The head is the foot housing of a suction pool cleaner. Floor water enters it and passes a rocking flapper. Datum: floor level at the foot's centre, z up. The body axis passes x = 18, z = 19 and rises at 44° toward −x.

- Valve block, bonded in from above: 42.4 mm wide at z = 20.4, its +x face at x = −1.5, widening 0.55° a side upward.
- Flapper: 41.8 mm wide, sweeps 67 mm about a pivot 118 mm up the axis; the head closes its sides.
- Disc: 3 mm thick, 95.8 mm hole with a 1.2 mm chamfer on its upper edge, turns freely at z = 14 to 17.
- Soft pad, snapped on below: 95 mm lip at z = 11.5 to 13.8, 98.4 mm recess down to z = 8.9.
- Ballast ring inside the pad: 89.6 mm across, top at z = 17.2.
- Baffle catches: 2.8 mm square, 25 mm up the axis and 19 mm above it.
- Water must still enter if the disc seals.
- Chlorine, sun, knocks; 30,000 a year.

The head has to join a round foot to a flat-sided valve chamber, so it is one ASA moulding, which stands sun. It parts on its plane of symmetry. One slide draws up from between the cheeks and one down out of the skirt and mouth.

The 108 mm flange has its underside at z = 17.25 on the parting plane. Its 0.55° of draft raises that to 17.77 at the sides, which leaves the disc 0.25 to 0.77 mm. Below it, a 95 mm skirt with a 98.4 mm bead holds the pad, and its 90.4 mm inside takes the ballast.

The cheeks stand 42.5 mm apart at the base, leaving 0.05 mm a side for adhesive, and open upward at the block's 0.55° so that it drops in. They are 2.75 mm thick at the foot. Eleven ribs outside each, rising from 1.2 to 2.9 mm, stiffen them where they thin toward the top.

An inlet through each side feeds the flapper when the disc seals. Square holes of 3 mm take the baffle's catches. Main inside corners have a 1.2 mm radius, against knocks. The two lower corners of each inlet have it too: they lie close above the flange, where a knock could start a crack from a sharp corner. The mouth's two front corners, where it passes through the flange, have 0.8 mm. That clears the baffle's square corners, 0.35 mm behind the mouth's front edge and 0.25 mm in from its sides, by 0.09 mm; 1.2 mm would touch them. The catch holes have only 0.2 mm, as the catches are square: that clears their corners by 0.06 mm, where 0.5 mm would foul them by 0.07 mm.

The part in build123d (millimetres):

```python
"""Head."""

import math
from functools import cache
from build123d import *

LEAN = 44
BODY_ORIGIN = (18, 0, 19)
UP = Vector(-math.cos(math.radians(LEAN)), 0, math.sin(math.radians(LEAN)))
ACROSS = Vector(0, 1, 0)
BODY = Plane(origin=BODY_ORIGIN, x_dir=UP, z_dir=ACROSS)
WALL = 2.5
DRAFT = 0.75
PLAY = 0.2
ROOT_R, MOUTH_ROOT_R, CATCH_ROOT_R = 1.2, 0.8, 0.2  # inside corners: the main ones, the mouth's front two, and those of the catch holes, which must clear square catches
FLANGE_R, FLANGE_Z, FLANGE_T = 54, 17.2, 3
SKIRT_R, SKIRT_IN_R, SKIRT_Z, BEAD_R, BEAD_H = 47.5, 45.2, 8.9, 49.2, 2.6
HEAD_W = 24  # half width
HEAD_CORNER = (42, 39.5)  # where the upper seat meets the back: u up the body axis from BODY_ORIGIN, v square to it and upward
BACK_ANGLE, BACK_ROUND = 65, 12
MOUTH_W = 22
INLET = [(-14, 21.5), (-13.5, 31), (-6, 37.5), (20.5, 37.5), (22, 21.5)]  # x, z of the side inlets
CHEEK_TIP, CHEEK_BASE, CHEEK_RIBS, CHEEK_PITCH, CHEEK_RIB, CHEEK_H = 117, 57, 11, 5.3, 2.4, 3
CATCH, CATCH_SIZE = (25, 19), 3
CRADLE_W, CRADLE_X, CRADLE_Z, MOUTH_FRONT = 21.25, -1.5, 20.4, -38.4  # the valve block's place between the cheeks
PIVOT_U, SEAT_ANGLE, PIVOT_R, PIVOT_PLAY = 118, 23, 4, 0.1
BACK = Plane(origin=BODY.from_local_coords(HEAD_CORNER), x_dir=(math.sin(math.radians(BACK_ANGLE)), 0, math.cos(math.radians(BACK_ANGLE))),
             z_dir=(-math.cos(math.radians(BACK_ANGLE)), 0, math.sin(math.radians(BACK_ANGLE))))


def slope(length, angle=DRAFT):
    return length * math.tan(math.radians(angle))


def polar(radius, angle):
    return radius * math.cos(math.radians(angle)), radius * math.sin(math.radians(angle))


def outline(points, plane=Plane.XY):
    face = Face(Wire.make_polygon([Vector(*p) for p in points]))
    return plane * (face if face.normal_at().Z > 0 else -face)


def turned(points):
    """A half section of (radius, z), to be revolved about Z."""
    return outline(points, Plane.XZ)


def peg(diameter, z0, z1, at=(0, 0), draft=DRAFT):
    """A round boss or hole of that diameter at z0, which widens by the draft toward z1."""
    return Plane(origin=(*at, z0), z_dir=(0, 0, z1 - z0)) * Solid.make_cone(diameter / 2, diameter / 2 + slope(abs(z1 - z0), draft), abs(z1 - z0))


def wedge(radius, angle, length, tip=PIVOT_U):
    """A V that opens down the body, with a round tip about u = tip."""
    x, y = polar(radius, 90 - angle)
    far = slope(length, angle) + radius / math.cos(math.radians(angle))
    with BuildSketch() as sketch:
        with BuildLine():
            Polyline((tip + x, y), (tip - length, far), (tip - length, -far), (tip + x, -y))
            ThreePointArc((tip + x, -y), (tip + radius, 0), (tip + x, y))
        make_face()
    return sketch.sketch


def round_back(half, inset, along):
    """The head's section square to its back: flat sides and an elliptic back."""
    with BuildSketch(BACK.offset(along)) as sketch:
        with BuildLine():
            Polyline((-BACK_ROUND, half), (-120, half), (-120, -half), (-BACK_ROUND, -half))
            EllipticalCenterArc((-BACK_ROUND, 0), BACK_ROUND - inset, half, start_angle=-90, arc_size=180)
        make_face()
    return sketch.sketch


def chest():
    """The wedge round both seats, in the body's frame."""
    return extrude(wedge(PIVOT_R + PIVOT_PLAY + WALL + 0.2, SEAT_ANGLE, PIVOT_U + 30), amount=HEAD_W + 2, both=True, taper=DRAFT, mode=Mode.PRIVATE)


def cradle(half, floor=CRADLE_Z):
    """The room between the head's cheeks, open upward"""
    size = 2 * PIVOT_U
    with BuildPart() as part:
        with BuildSketch(Plane.XY.offset(CRADLE_Z + size)), Locations((CRADLE_X + slope(size, 0.55), 0)):
            Rectangle(size, 2 * (half + slope(size, 0.55)), align=(Align.MAX, Align.CENTER))
        extrude(amount=floor - CRADLE_Z - size, taper=0.55)
        fillet(part.faces().sort_by(Axis.X)[-1].edges().sort_by(Axis.Z)[1:-1], ROOT_R)
    return part.part


@cache
def mouth():
    """The way in through the flange, and the room under the head's back"""
    with BuildPart() as part:
        extrude(BODY * wedge(PIVOT_R + PIVOT_PLAY, SEAT_ANGLE, PIVOT_U + 90), amount=HEAD_W, both=True)
        loft([round_back(MOUTH_W - slope(along + 60, 0.6), WALL, along) for along in (-140, 80)], ruled=True, mode=Mode.INTERSECT)
        add(Pos(-ROOT_R - PLAY, 0, 0) * cradle(2 * HEAD_W, -PIVOT_U), mode=Mode.SUBTRACT)
        with BuildSketch() as front:
            with Locations((MOUTH_FRONT, 0)):
                Rectangle(-MOUTH_FRONT, 2 * CRADLE_W, align=(Align.MIN, Align.CENTER))
            fillet(front.vertices().sort_by(Axis.X)[:2], MOUTH_ROOT_R)  # clears the baffle's square corners
        extrude(amount=CRADLE_Z)
    return part.part


@cache
def make_head():
    """Foot flange, mouth and the two ribbed cheeks, which are the valve chamber's sides."""
    top = FLANGE_Z + FLANGE_T
    with BuildPart() as cheek:
        with BuildSketch(Plane.XY.offset(HEAD_W)):
            add(wedge(CHEEK_RIB + 1.5, SEAT_ANGLE - 1, CHEEK_TIP - CHEEK_BASE, CHEEK_TIP))
            with BuildSketch(mode=Mode.SUBTRACT):
                add(wedge(1.5, SEAT_ANGLE - 1, CHEEK_TIP - CHEEK_BASE, CHEEK_TIP))
                with Locations(*[(CHEEK_BASE + k * CHEEK_PITCH, 0) for k in range(CHEEK_RIBS)]):
                    Rectangle(CHEEK_RIB, 80, align=(Align.MIN, Align.CENTER), mode=Mode.SUBTRACT)
        extrude(amount=CHEEK_H)
        split(bisect_by=Plane(origin=(CHEEK_BASE, 0, HEAD_W + 1.2), z_dir=(-0.03, 0, 1)), keep=Keep.BOTTOM)
        mirror(about=Plane.XY)
    with BuildPart() as flange:
        revolve(turned([(0, FLANGE_Z), (FLANGE_R, FLANGE_Z), (FLANGE_R, top - 1), (FLANGE_R - 1, top), (0, top)]), Axis.Z)
        with BuildSketch(Plane.XZ), Locations((0, FLANGE_Z + FLANGE_T / 2)):
            Rectangle(3 * FLANGE_R, FLANGE_T - 0.1)
        extrude(amount=FLANGE_R + 1, both=True, taper=0.55, mode=Mode.INTERSECT)
    with BuildPart() as part:
        add(BODY * chest())
        extrude(round_back(HEAD_W, 0, -80), amount=160, mode=Mode.INTERSECT)
        split(bisect_by=Plane.XY.offset(top - 1))
        add(flange.part)
        fillet([edge for edge in part.edges(Select.NEW) if (edge @ 0.5).X > MOUTH_FRONT], ROOT_R)
        # the skirt, whose bead holds the foot pad
        revolve(outline([(0, FLANGE_Z + 1), (SKIRT_R, FLANGE_Z + 1), (SKIRT_R, SKIRT_Z + BEAD_H), (BEAD_R, SKIRT_Z + BEAD_H - 0.2), (BEAD_R, SKIRT_Z + 1),
                         (BEAD_R - 1, SKIRT_Z), (0, SKIRT_Z)], Plane.YZ), Axis.Z)
        fillet(part.edges(Select.NEW), ROOT_R)
        add(peg(2 * SKIRT_IN_R, FLANGE_Z, SKIRT_Z, draft=2), mode=Mode.SUBTRACT)
        fillet(part.edges(Select.LAST).filter_by(GeomType.CIRCLE).sort_by(Axis.Z)[-1], ROOT_R)
        add(cradle(CRADLE_W), mode=Mode.SUBTRACT)
        add(mouth(), mode=Mode.SUBTRACT)
        # side inlets, holes for the baffle's catches, and the ribbed cheeks
        with BuildSketch(Plane.XZ) as inlet:
            Polygon(*INLET, align=None)
            fillet(inlet.vertices().sort_by(Axis.Y)[2:], 3.5)
            fillet(inlet.vertices().sort_by(Axis.Y)[:2], ROOT_R)
        with BuildSketch(BODY), Locations(CATCH):
            RectangleRounded(CATCH_SIZE, CATCH_SIZE, CATCH_ROOT_R)
        extrude(amount=HEAD_W + 1, both=True, mode=Mode.SUBTRACT)
        add(BODY * cheek.part)
    return part.part


result = make_head()
```
